Hair and grit must be kept away from the retaining clip at the end of a pool cleaner's axle. A cover closes the round pocket in the wheel's hub, and the owner takes it off to remove the wheel.

Measured from the pocket's floor, outward:
- pocket 33 mm in diameter up to 2.9 mm
- an inward bead narrows it to 32.4 mm from 3.3 to 5.3 mm
- mouth opens to 33.6 mm at 6.1 mm
- the axle's end stands 3.5 mm high, with a 9 mm clip round it
- the tyre's side lies at 10 mm; stay inside it

It must go in by hand and stay put through bumps. Water may enter. Pool chemicals and sun; 120,000 a year.

The pocket already has a bead, so the cover only needs one of its own to snap behind it. It is moulded in ASA, for the sun, and fed in the middle.

The skirt stands on the pocket's floor. A closed skirt of about 8 mm² in section, with a bead 0.3 mm a side larger than the narrow part of the pocket, would be strained by about 0.3 / 16.5 = 1.8%. At 2200 MPa it would press outward with 2π x 0.018 x 2200 x 8 = 2000 N in all, and with a slope of 0.2 and friction of 0.3 that takes about 1000 N to push in. A hand gives about 100 N.

So the bead stands only on six fingers 5 mm wide and 0.8 mm thick, slit free up to the roof. It is 32.8 mm in diameter at 2.9 mm height, 0.2 mm a side larger than the narrow part of the pocket, and slopes on both sides. The fingers bend 0.2 mm over 6.9 - 2.9 = 4 mm, which strains them by about 1.5 x 0.8 x 0.2 / 4² = 1.5%. ASA takes that now and then. Each presses outward with 2200 x 5 x 0.8³ x 0.2 / (4 x 4³) = 4.4 N, so the cover goes in with about 6 x 4.4 x 0.5 = 13 N. The bead's upper side is steeper, with a slope of 0.9, and takes about 6 x 4.4 x 1.6 = 42 N to pull out. The cover weighs under 3 g, so bumps don't shake it off.

Between the fingers the skirt has no bead and is 31.7 mm across, which leaves a gap of about 1 mm at the mouth. The gap narrows to 0.4 mm further down and the skirt has no ledge there, so a blade finds nothing to lift. Between two fingers the roof therefore has a tab 8 mm wide and 1 mm thick that reaches 2 mm out. Its underside, at 7.2 mm, lies 7.2 - 6.1 = 1.1 mm above the mouth, so a screwdriver with a 0.8 mm blade fits under it. The roof is 1.7 mm thick and slightly domed. Its underside clears the axle by 4.2 mm, and its top, at 9.4 mm, stays 0.6 mm inside the tyre's side, so walls touch the tyre first.

The slits end 6.9 - 6.1 = 0.8 mm above the mouth, where hair and grit can enter. So inside the fingers a closed ring, 26 mm across and 1 mm thick, reaches from the roof to the pocket's floor and shuts them off from the clip. The bead's play lets it lift off the floor by 0.15 mm at most. It leaves the fingers (30.4 - 26) / 2 = 2.2 mm to bend into.

The model, in CadQuery:

```python
"""Hub cap."""

from math import atan2, cos, sin, tan
import cadquery as cq

CAP_R = 16.5


def turn(*points, start=0, arc=360):
    """Revolves a section (radius, height) about z, all round or through an arc from a start angle."""
    section = cq.Workplane("XZ").polyline(points).close()
    return section.revolve(arc, (0, 0, 0), (0, 1, 0)).rotate((0, 0, 0), (0, 0, 1), start)


HUB_FLOOR = 3  # floor of the pocket under the hub cap
ROOF_Z = 9.9  # underside of the roof at its edge, where the fingers are rooted

# The roof is flat to the middle and slopes to its edge, with a radius of 60 between
slope = atan2(12.4 - 11.3, CAP_R - 0.6 - 6)
bend = 60 * tan(slope / 2)

# Roof, beaded skirt, and inside it the ring that keeps hair and grit from the clip
cap = (
    cq.Workplane("XZ")
    .moveTo(0, 12.4)
    .lineTo(6 - bend, 12.4)
    .tangentArcPoint((6 + bend * cos(slope), 12.4 - bend * sin(slope)), relative=False)
    .lineTo(CAP_R - 0.6, 11.3)
    .lineTo(CAP_R - 0.48, 6.3)
    .lineTo(CAP_R - 0.12, 5.9)
    .lineTo(CAP_R - 0.7, HUB_FLOOR)
    .lineTo(15.2, HUB_FLOOR)
    .lineTo(15.14, ROOF_Z)
    .lineTo(13, ROOF_Z)
    .lineTo(12.9, HUB_FLOOR)
    .lineTo(12.1, HUB_FLOOR)
    .lineTo(12, 10.1)
    .lineTo(6, 10.7)
    .lineTo(0, 10.7)
    .close()
    .revolve(360, (0, 0, 0), (0, 1, 0))
)

for k in range(6):
    # Leaves the beaded skirt as six fingers, with a plain skirt and two slits between them
    cap = cap.cut(
        turn((14, HUB_FLOOR - 1), (17, HUB_FLOOR - 1), (17, ROOF_Z), (14, ROOF_Z), start=60 * k + 9, arc=42)
    )
    cap = cap.union(
        turn((14.9, HUB_FLOOR), (CAP_R - 0.75, HUB_FLOOR), (CAP_R - 0.65, ROOF_Z + 0.4), (14.8, ROOF_Z + 0.4),
             start=60 * k + 12, arc=36)
    )

cap = cap.union(turn((15, 10.2), (18, 10.2), (18, 11.2), (15, 11.2), start=16.5, arc=27))  # tab for a blade

result = cap
```
